Please design the rear door of a robot's battery bay. Measure from the centreline, outward from the bay's rear wall, and down from the deck's underside, in mm.

The wall is a T: half-width 102 down to 73, narrowing to 47 at 123, then straight to 170. It has M4 threads at ±92, 13 and 61 down, and at ±37, 145 down. Foam 3 thick lies on the wall's edge and under the deck, to be squeezed to 2.

Inside, the battery's handle reaches 30 out at 20 down; a socket and cable outlet reach 25 out, down to 76. Outside, the door carries a 62 x 35 rating plate, centred 25 down, with four small tapping screws at 54 x 27.

It must keep out rain and wheel spray from -20 to +50 °C, and come off in the yard with a hex key. 300 a year.

The door needs a deep bulge, six screw seats and exact stand-offs in one piece. Vacuum forming gives only the bulge, so I injection mould it in ABS, 3 mm thick.

The face stands 48 mm out at the top and leans in by 10° to 19 mm near the bottom. At the handle that leaves about 11 mm inside. The sides lean in by 12° to 23°, so they leave the mould freely. The top is open, since the deck closes it, and stops 2 mm below the deck.

Six pads, 2 mm high, stand on the wall at the screws. They set the foam's squeeze however hard the screws are tightened. The screws lie sunk in tapered wells down to a 3 mm floor, so short M4 screws reach the wall. Their holes lie inside the foam, so each head needs a bonded sealing washer under it, 8 mm wide and 1 mm thick, to keep water out of the bay. Inside corners have a 1.5 mm radius and the bosses' roots 0.75 mm, against cracks. Four small bosses take the plate's screws, in holes of 1.7 mm. These are drilled after moulding, as they stand square to the face and so 10° off the mould's draw.

The door's sides lean in across the wells. Left to run out, the wells' outer sides would thin to a sharp edge at the four upper screws and to 0.2 mm at the two lower ones, too thin to mould soundly. So a notch 8 mm wide ends each of them where it is still 1 mm thick: 10.4 mm from the wall at the upper screws, 19 mm at the lower.

CAD program (CadQuery, mm):

```python
"""Battery door.

X is to the right, Y forward and Z up from the floor under the robot's middle. The outside of the bay's rear wall is at Y = -277, the deck's underside at Z = 335."""

import cadquery as cq

FOAM_GAP = 2
KEEL_HALF = 47
KEEL_TOP = 212
TUB_KNEE = 262
TUB_HALF = 102
TUB_TOP = 335
TUB_END = 272
WALL_T = 5
DOOR_TOP, DOOR_BOTTOM, DOOR_FACE, DOOR_T = TUB_TOP - FOAM_GAP, 170, ((1, -325, 334), (1, -296, 170)), 3
DOOR_SCREWS = [(side * x, z) for side in (-1, 1) for x, z in ((92, 274), (92, 322), (37, 190))]
WELL_ENDS = {92: 10.4, 37: 19}  # by the screws' x: how far from the wall a well's outer side is still 1 thick
RATING_AT = 310
RATING_SCREWS = [(x, y) for x in (-27, 27) for y in (-13.5, 13.5)]
INSIDE_R, ROOT_R = 1.5, 0.75  # in the mouldings: where two walls meet, and at the root of a boss
CLEARANCE = {3: 3.4, 4: 4.5, 5: 5.5, 6: 6.6, 8: 9}


def holes(plane, spots, d, depth):
    """Holes that go in behind the plane."""
    return cq.Workplane(plane).pushPoints(spots).circle(d / 2).extrude(-depth)


def flip(point):
    return (-point[0], point[1], point[2])


def level(z):
    return ((1, 0, z), (1, 1, z))


def facet_plane(corners, inside):
    """The plane through three corners, or across the robot through two, looking away from the point inside."""
    a, b, c = [cq.Vector(*corner) for corner in [*corners, flip(corners[0])][:3]]
    out = (b - a).cross(c - a).normalized()
    if out.dot(cq.Vector(*inside) - a) > 0:
        out = out * -1
    return cq.Plane(origin=a, xDir=b - a, normal=out)


def cone(r1, r2, height, spot):
    """A cone that stands on the spot and points toward -y."""
    plane = cq.Workplane("XZ", origin=spot).plane
    return cq.Workplane(obj=cq.Solid.makeCone(r1, r2, height).moved(plane.location))


(_, FACE_Y1, FACE_Z1), (_, FACE_Y2, FACE_Z2) = DOOR_FACE
DOOR_PLANE = cq.Plane(
    origin=(0, FACE_Y1 + (FACE_Y2 - FACE_Y1) * (RATING_AT - FACE_Z1) / (FACE_Z2 - FACE_Z1), RATING_AT),
    xDir=(1, 0, 0),
    normal=facet_plane(DOOR_FACE, (0, 0, 250)).zDir,
)
DOOR_SEAT = -TUB_END - WALL_T
DOOR_RIM = DOOR_SEAT - FOAM_GAP  # it stands on six pads, and its rim on the gasket


def door_body(wall):
    """The battery door's bulge: an upper box on a keel, both leaning in toward the face."""
    def inset(inside, facets):
        """A block under the top and behind the rim, cut back to each facet."""
        body = cq.Workplane().box(400, 400, 400).translate((0, DOOR_RIM + wall - 200, DOOR_TOP + wall - 200))
        for corners in facets:
            for side in (corners, [flip(c) for c in corners]) if len(corners) == 3 else (corners,):
                body = body.cut(
                    cq.Workplane(facet_plane(side, inside)).workplane(offset=-wall).rect(2000, 2000).extrude(1000)
                )
        return body

    knee, waist = (TUB_HALF, DOOR_SEAT, TUB_KNEE), (KEEL_HALF, DOOR_SEAT, KEEL_TOP)
    box = inset((0, -290, 290), [
        DOOR_FACE,
        (knee, (TUB_HALF, DOOR_SEAT, DOOR_TOP), (83, -322, TUB_KNEE)),
        (knee, waist, (KEEL_HALF - 6, -304, 215)),
        level(200),
    ])
    keel = inset((0, -285, 220), [
        DOOR_FACE,
        (waist, (KEEL_HALF, DOOR_SEAT, DOOR_BOTTOM), (KEEL_HALF - 6, -304, KEEL_TOP)),
        ((1, DOOR_SEAT, DOOR_BOTTOM - 1), (1, *DOOR_FACE[1][1:])),
    ])
    return box.union(keel)


def door_room():
    return (
        door_body(DOOR_T)
        .edges()
        .filter(lambda edge: edge.Center().y < DOOR_RIM and edge.Center().z < DOOR_TOP)
        .fillet(INSIDE_R)
    )


def door_well(x, z):
    """The upper four screws lie sunk in the door's sides, the lower two in its face."""
    return (
        cq.Workplane("XZ", origin=(x, DOOR_SEAT, z))
        .circle(CLEARANCE[4] / 2)
        .extrude(FOAM_GAP + DOOR_T)
        .union(cone(4.5, 5.4, 50, (x, DOOR_SEAT - FOAM_GAP - DOOR_T, z)))
    )


def well_notch(x, z):
    """It ends a well's outer side before it thins to an edge, and widens outward to leave the mould."""
    end = DOOR_SEAT - WELL_ENDS[abs(x)]
    return (
        cq.Workplane("YZ", origin=(x, 0, 0))
        .polyline([(end, z - 4), (end, z + 4), (end - 50, z + 1.4 * 4), (end - 50, z - 1.4 * 4)])
        .close()
        .extrude(50 if x > 0 else -50)
    )


def door_moulding():
    outside = door_body(0)
    door = outside.cut(door_room())
    for x, z in DOOR_SCREWS:
        pad = (x, DOOR_SEAT, z)
        door = door.union(cone(6.8, 7.7, 50, pad).intersect(outside)).union(cone(4.8, 5, FOAM_GAP, pad))
    for x, y in RATING_SCREWS:
        root = DOOR_PLANE.toWorldCoords((x, y, -4)) + cq.Vector(0, 5, 0)
        door = door.union(cone(2.2, 2.4, 12, root.toTuple()).intersect(outside))
    # the edges where tapered bosses run into leaning walls
    door = (
        door.faces("%CONE")
        .edges()
        .filter(lambda edge: edge.geomType() not in ("LINE", "CIRCLE"))
        .fillet(ROOT_R)
    )
    for x, z in DOOR_SCREWS:
        door = door.cut(door_well(x, z))
    for x, z in DOOR_SCREWS:
        door = door.cut(well_notch(x, z))
    return door


result = door_moulding().cut(holes(DOOR_PLANE, RATING_SCREWS, 1.7, 7))
```
